There is an opening in the side of a robot hand's plastic cover, and it needs a lid that goes on from outside.

Taking the opening's lower front corner as datum:

- the opening is 24 mm from front to back and 36 mm high, with a corner radius of 5.5 mm at the upper rear and 0.5 mm at the others;
- a flat land surrounds it, 2.5 mm wide at the front and bottom, where a step 3.5 mm high rises, and about 5 mm wide at the back and top, where the cover ends;
- the lid must not stand out past the step;
- people brush against it with their hands, so no sharp edges.

It carries nothing else. Ten a year.

A flat plate is all this takes. It overlaps the opening by 1.5 mm on every side, which makes it 27 by 39 mm and gives the glue an even strip. Its corners follow the opening's at the same distance: 7 mm at the upper rear, 2 mm at the rest. Toward the steps at the front and bottom 1 mm stays free, so the plate drops in without fitting.

It is 1.2 mm thick. That is stiff enough over a 24 mm opening for a hand's touch, and leaves the face 2.3 mm below the step, where it is hard to catch and pry off.

The outer edge is rounded by 0.8 mm, which leaves 0.4 mm of straight edge at the land. The back stays flat for the glue.

Sintered PA12 suits ten a year, as the rounded edge comes with the print and no tool is needed.

The part in CadQuery (millimetres):

```python
"""Side pane. x points out of the cover, y to the rear and z up; the opening's lower front corner lies on the land at (48.5, -60.5, 14.5)."""

import cadquery as cq

PANE_X, PANE_Y, PANE_Z = 48.5, (-62, -35), (13, 52)

(front, back), (low, high) = PANE_Y, PANE_Z

result = (
    cq.Workplane("XY", origin=(PANE_X, front, low))
    .box(1.2, back - front, high - low, centered=False)
    .edges("|X and (<Y or <Z)")
    .fillet(2)
    .edges("|X and >Y and >Z")
    .fillet(7)
    .faces(">X")
    .edges()
    .fillet(0.8)
)
```
